The tail rotor of a 58 g toy quadcopter needs a propeller that lifts when turned anticlockwise, seen from above.

- It is driven directly by a plain steel shaft, 1.0 mm across, that stands 6 mm out of the motor's face. A neck 3.2 mm across rises 0.3 mm round it.
- A guard ring with a 28 mm inner radius surrounds it. The ring's top is 4.7 mm above the motor's face.
- Full throttle: 28 g of lift at 28,400 rpm and 1.25 mN m.
- It will strike furniture and fingers.
- The owner pulls it off and presses on a new one by hand, always to the same height.
- Other propellers in the spares bag look much like it. Its ring is marked with one raised dot.

Yearly need: 100,000, before spares.

Blade strikes and a lasting grip on a smooth shaft both point to PA6, injection moulded.

Two blades reach 26.5 mm, which leaves 1.5 mm to the ring's radius, and their tips turn 1 mm above its top, so a dented ring passes under them. They are 8 mm wide at most. They thicken from 0.45 mm at the tip to 1.4 mm at the hub, and a tapering rib under each root ties it to the hub, where bending is greatest.

The torque puts 1.25 / 0.5 = 2.5 N on the shaft's surface. Three flats in the bore, 0.05 mm under the shaft's size, grip it over 2.8 mm. Flats yield more easily than a full round press fit, so I expect fingers to pull the propeller off.

The shaft bottoms on a shoulder, which sets the hub 2.4 mm above the motor's face every time. A 0.7 mm vent runs on through the hub's end. One raised dot on each blade matches the ring.

The part in build123d (millimetres):

```python
"""Propeller CCW. z = 0 is the blades' plane, 6 mm above the motor's face."""

from bisect import bisect
from math import radians, tan
from build123d import *

FINE_DRAFT = 0.6
SHAFT_L = 6
HUB_D, HUB_MOUTH, HUB_END, HUB_VENT = 3, 3.6, 2.5, 0.7  # mouth and end from the blades' plane
HUB_BORE, HUB_FLATS, HUB_GRIP = 1.04, 0.95, 2.8  # three flats in the bore grip the shaft
HUB_GAP = 2.4
BLADE = [(1, 1.8, 1.4), (4, 4, 2.2), (8, 6.2, 2.4), (12, 7.5, 2.3), (17, 8, 2), (21, 7.2, 1.5), (24, 5.3, 1), (25.8, 2.9, 0.5), (26.5, 1, 0.15)]  # radius, width, rise
BLADE_T, BLADE_EDGE = [(1, 1.4), (4, 1.25), (12, 0.8), (21, 0.8), (26.5, 0.45)], 0.4  # radius, thickness
ROOT_RIB = [(1, 1.7, 2), (5.5, 0.9, 0.3)]  # radius, width, depth
PIP_D, PIP_H, PIP_PITCH, PIP_R = 0.9, 0.25, 1.6, 11
PIPS = {"nose": 3, "side": 2, "tail": 1}  # on each blade and on the ring that its propeller belongs in


def slope(angle):
    return tan(radians(angle))


def along(points, at):
    """The height of a broken line of (place, height) points, level beyond its ends."""
    k = bisect([p[0] for p in points], at)
    if k in (0, len(points)):
        return points[min(k, len(points) - 1)][1]
    (a, low), (b, high) = points[k - 1], points[k]
    return low + (high - low) * (at - a) / (b - a)


def pair(x, y, *z):
    return [(x, y, *z), (-x, y, *z)]


def turned(profile):
    """A profile of (radius, z) points, revolved about z."""
    with BuildPart() as body:
        with BuildSketch(Plane.XZ):
            Polygon(*profile, align=None)
        revolve(axis=Axis.Z)
    return body.part


def post(d, start, end, draft=FINE_DRAFT):
    """A round post or pin along z, d across at start, that narrows toward end by its draft."""
    return turned([(0, start), (d / 2, start), (d / 2 - abs(end - start) * slope(draft), end), (0, end)])


def pips(count, top):
    """A row of raised dots along x on a face at the height top"""
    return [Pos((k - (count - 1) / 2) * PIP_PITCH) * post(PIP_D, top - 0.4, top + PIP_H, 10) for k in range(count)]


def blade_section(r, width, rise):
    """A flat-bottomed aerofoil at radius r, its leading edge up and toward +y."""
    edge = lambda side, up: Vector(r, side * width / 2, side * rise / 2 + up)
    low, thick = -BLADE_EDGE / 2, along(BLADE_T, r)
    return Wire([Edge.make_line(edge(-1, low), edge(1, low)), Edge.make_line(edge(1, low), edge(1, -low)),
                 Edge.make_spline([edge(1, -low), edge(0, low + thick), edge(-1, -low)], parameters=[0, 1, 2]), Edge.make_line(edge(-1, -low), edge(-1, low))])


def root_rib(out):
    """The tapering rib that ties a blade to the hub, on the side of the hub's mouth."""
    with BuildPart() as rib:
        for r, width, depth in ROOT_RIB:
            pitch = along([(row[0], row[2] / row[1]) for row in BLADE], r)
            with BuildSketch(Plane.YZ.offset(r)):
                Polygon(*((s * width / 2, s * pitch * width / 2) for s in (-1, 1)), *pair(0.3, -out * depth), align=None)
        loft(ruled=True)
    return rib.part


out = 1
gap = HUB_GAP
dots = PIPS["tail"]

blade = Solid.make_loft([blade_section(*row) for row in BLADE])
mouth, end, floor = -out * HUB_MOUTH, out * HUB_END, out * (SHAFT_L - gap - HUB_MOUTH)
grip = floor - out * HUB_GRIP
with BuildPart() as rotor:
    add(turned([(0, mouth), (HUB_D / 2 - 0.05, mouth), (HUB_D / 2, 0), (HUB_D / 2 - 0.05, end), (0, end)]))
    for turn in (Rot(Z=0), Rot(Z=180)):
        add(turn * blade)
        add(turn * root_rib(out))
        add([turn * Pos(PIP_R) * pip for pip in pips(dots, along(BLADE_T, PIP_R) - BLADE_EDGE / 2)])
    with BuildSketch(Plane.XY.offset(floor)):
        Circle(HUB_BORE / 2)
        RegularPolygon(HUB_FLATS, 3, mode=Mode.INTERSECT)
    extrude(amount=mouth - floor, mode=Mode.SUBTRACT)
    add(turned([(0, mouth), (HUB_BORE / 2 + 0.18, mouth), (HUB_BORE / 2 + 0.05, mouth + out * 0.2), (HUB_BORE / 2 + 0.03, grip - out * 0.2),
                (HUB_VENT / 2, grip + out * 0.3), (HUB_VENT / 2, end), (0, end)]), mode=Mode.SUBTRACT)

result = rotor.part
```
